Magnet body of a spring-applied holding brake in a servo motor. Powered, it must pull the armature back against 720 N of springs across 0.25 mm, with the coil at 120 °C and its 24 V supply a tenth low. 3,000 a year.

Datum: pole face z = 0, on the axis; angles from x, y up; mm.
- Housing: seat at z 34, centred in a 98 bore that is 2 deep. Three M4 x 40 bolts from the pole side, radius 44, at 75, 195 and 315 degrees.
- Armature: 98 across, bore 37.
- Coil: 1260 turns, 0.66 A at 24 V when cold; 56.2 inside, 77.8 outside, 26 long, dropped in from the pole face with two 1.5 mm leads attached at the top.
- Six springs, 6.6 across, radius 44, from 45 degrees every 60; 20.25 long with the gap at 0.25.
- Three M4 screws for the brake's fixed plate, radius 44, at 15, 135 and 255 degrees.
- A 25 mm shaft turns inside.

The body is the magnet's iron path, so it is low-carbon steel, S235, turned and then drilled and milled.

A 35 mm bore clears the shaft by 5 mm. The coil's window runs from radius 28 to 39 mm and is 27 mm deep. That leaves an inner pole of π x (28² - 17.5²) = 1500 mm² and a 7 mm floor for the flux. The pull is estimated at 1200 N with the supply a tenth low, and is to be tested.

The outer pole also takes springs, bolts and plate screws on one circle. The spring pockets are 7 mm wide and 20 mm deep, with only 1.5 mm of wall towards the coil and 1.3 mm outside. I accept that, since the springs press lengthwise.

A notch, 4 mm wide and 8 mm deep, opens to the pole face, so the coil drops in with its leads attached. Only the rear 9 mm is turned to the 97.92 mm fit; the rest is 97.6 mm and slides in freely.

The model, in build123d:

```python
"""Brake body."""

import math
from build123d import *

WIDE_FIT = 0.08
LEAD_IN = 0.5
PITCH = {3: 0.5, 4: 0.7, 5: 0.8, 6: 1}
CLEAR = {3: 3.4, 4: 4.5, 6: 6.6}
BRAKE_D, BRAKE_BORE, BRAKE_L, WINDOW_IN, WINDOW_OUT, WINDOW_DEPTH = 98, 35, 34, 28, 39, 27
BRAKE_SIDE_D, BRAKE_PILOT_L = 97.6, 10
BRAKE_CIRCLE_R, SPACER_ANGLE, BRAKE_BOLT_ANGLE, SPRING_ANGLE, SPRINGS = 44, 15, 75, 45, 6
BRAKE_THREAD_DEPTH = 11
LEAD_NOTCH_W = 4
LEAD_NOTCH_DEPTH = 8
SPRING_POCKET_D = 7
SPRING_POCKET_DEPTH = 20


def polar(radius, angle):
    return radius * math.cos(math.radians(angle)), radius * math.sin(math.radians(angle))


def circle_of(radius, count, start=0):
    return [polar(radius, start + 360 * k / count) for k in range(count)]


def lean(height, angle):
    return height * math.tan(math.radians(angle))


def half_section(points):
    """A profile to revolve about z. A point is (r, z), or (r, z, radius of that corner)."""
    with BuildSketch(Plane.XZ) as profile:
        Polygon(*[p[:2] for p in points], align=None)
        for r, z, radius in (p for p in points if len(p) == 3):
            fillet(profile.vertices().sort_by_distance((r, z, 0))[0], radius)
    return profile.sketch


def ring_section(inside, outside, start, end):
    return half_section([(inside / 2, start), (outside / 2, start), (outside / 2, end), (inside / 2, end)])


def drill_depth(size, depth):
    return depth + 2 * PITCH[size]


def tapped(size, depth):
    """A blind tapped hole from z = 0 down, with the tap drill's end."""
    core, end = (size - PITCH[size]) / 2, drill_depth(size, depth)
    with BuildPart() as hole:
        revolve(half_section([(0, 0), (size / 2, 0), (size / 2, -depth), (core, -depth), (core, -end), (0, -end - lean(core, 20))]), Axis.Z)
    return hole.part


def on_front(z, spots):
    return [Location((x, y, z), (180, 0, 0)) for x, y in spots]


SPACERS, BRAKE_BOLTS = circle_of(BRAKE_CIRCLE_R, 3, SPACER_ANGLE), circle_of(BRAKE_CIRCLE_R, 3, BRAKE_BOLT_ANGLE)
SPRING_SPOTS = circle_of(BRAKE_CIRCLE_R, SPRINGS, SPRING_ANGLE)

with BuildPart() as body:
    bore, side, pilot, step = BRAKE_BORE / 2, BRAKE_SIDE_D / 2, (BRAKE_D - WIDE_FIT) / 2, BRAKE_L - BRAKE_PILOT_L
    revolve(half_section([
        (bore + LEAD_IN, 0), (side - LEAD_IN, 0), (side, LEAD_IN), (side, step), (pilot, step + 1), (pilot, BRAKE_L - LEAD_IN), (pilot - LEAD_IN, BRAKE_L),
        (bore + LEAD_IN, BRAKE_L), (bore, BRAKE_L - LEAD_IN), (bore, LEAD_IN)]), Axis.Z)
    revolve(ring_section(2 * WINDOW_IN, 2 * WINDOW_OUT, 0, WINDOW_DEPTH), Axis.Z, mode=Mode.SUBTRACT)
    with Locations(*on_front(0, SPRING_SPOTS)):
        Hole(SPRING_POCKET_D / 2, SPRING_POCKET_DEPTH)
    with Locations(*on_front(0, SPACERS)):
        add(tapped(4, BRAKE_THREAD_DEPTH), mode=Mode.SUBTRACT)
    with Locations(*BRAKE_BOLTS):
        Hole(CLEAR[4] / 2)
    with Locations((0, WINDOW_OUT - 1, 0)):
        Box(LEAD_NOTCH_W, BRAKE_D / 2, LEAD_NOTCH_DEPTH, align=(Align.CENTER, Align.MIN, Align.MIN), mode=Mode.SUBTRACT)

result = body.part
```
